An LED beacon needs a level seat on the sloping arm stub of a drone. Heights are measured from the stub's axis.

Where the beacon stands, the stub's skin is a cone of 28.9 mm radius that tapers 4 degrees outwards. The skin is 2 mm thick and has an 8.2 mm hole. The arm's metal tube lies 6 mm behind the skin, but it mustn't be drilled here and the wires run through that gap, so the foot can only be held by the skin itself. The beacon has a 16 mm base and a hollow M6 stud, 6 mm long, through which two thin wires of 1.2 mm leave. It weighs 12 g and gets unscrewed when it fails.

Rain mustn't enter the stub. Two are fitted to each aircraft, at 80 aircraft a year.

With only a thin skin to hold it and 12 g to carry, the foot is bonded on with sealant, which also keeps rain out of the joint between them. Its underside follows the cone and leaves 0.15 mm for that bed.

A round column of 16 mm matches the beacon's base. Its flat top is 37.5 mm above the axis, about 8.5 mm over the skin. That is just enough for a threaded metal insert with some floor beneath. The hole for it is 8 mm wide and 6.5 mm deep, and leaves a 4 mm wall. An M6 insert that is set with heat takes a hole of about that width; one of 7 mm would be 1 mm too narrow. Nylon threads would wear when beacons are changed; the insert doesn't.

An 8 mm spigot below centres the foot in the skin's hole and ends level with the inner face. A 4 mm hole runs down through it for the two wires. It also opens a way into the stub for rain that creeps under the beacon and along its thread, and the foot's shape doesn't stop that. So the beacon is screwed down on a thin ring of neutral-cure silicone on the foot's flat top, round the insert, laid afresh at each change. The foot is held while a beacon is unscrewed, so that the silicone tears and not the foot's own bed.

It is sintered in grey PA12 and tumbled. The saddle-shaped underside costs nothing extra that way, and 160 a year don't pay for a mould.

The model, in CadQuery:

```python
"""Beacon foot."""

from math import radians, tan
import cadquery as cq


def tand(a): return tan(radians(a))


BED = 0.15
SHELL_WALL = 2
STUB_D = 48
STUB_NECK = 288
STUB_FLARE = 4
BEACON_S = 218
FOOT_D, FOOT_TOP, FOOT_SPIGOT, BEACON_STUD = 16, 37.5, (8, 4), (6, 1, 6)


def stub_radius(s):
    return STUB_D / 2 + max(STUB_NECK - s, 0) * tand(STUB_FLARE)


def bed(s):
    points = [(-25, 0), *[(u, stub_radius(s + u) + BED) for u in (-25, 25)], (25, 0)]
    return cq.Workplane("XY").polyline(points).close().revolve(360, (0, 0, 0), (1, 0, 0))


low = stub_radius(BEACON_S) - SHELL_WALL
spigot = cq.Workplane("XY", origin=(0, 0, low)).circle(FOOT_SPIGOT[0] / 2).extrude(FOOT_TOP - low)
foot = (
    cq.Workplane("XY", origin=(0, 0, low - 1))
    .circle(FOOT_D / 2)
    .extrude(FOOT_TOP - low + 1)
    .cut(bed(BEACON_S))
    .union(spigot)
    # the wires' hole, and one for a heat-set insert, 2 mm wider than its thread; silicone round it seals the beacon's base
    .faces(">Z")
    .workplane(origin=(0, 0, FOOT_TOP))
    .cboreHole(FOOT_SPIGOT[1], BEACON_STUD[0] + 2, BEACON_STUD[2] + 0.5)
)

result = foot
```
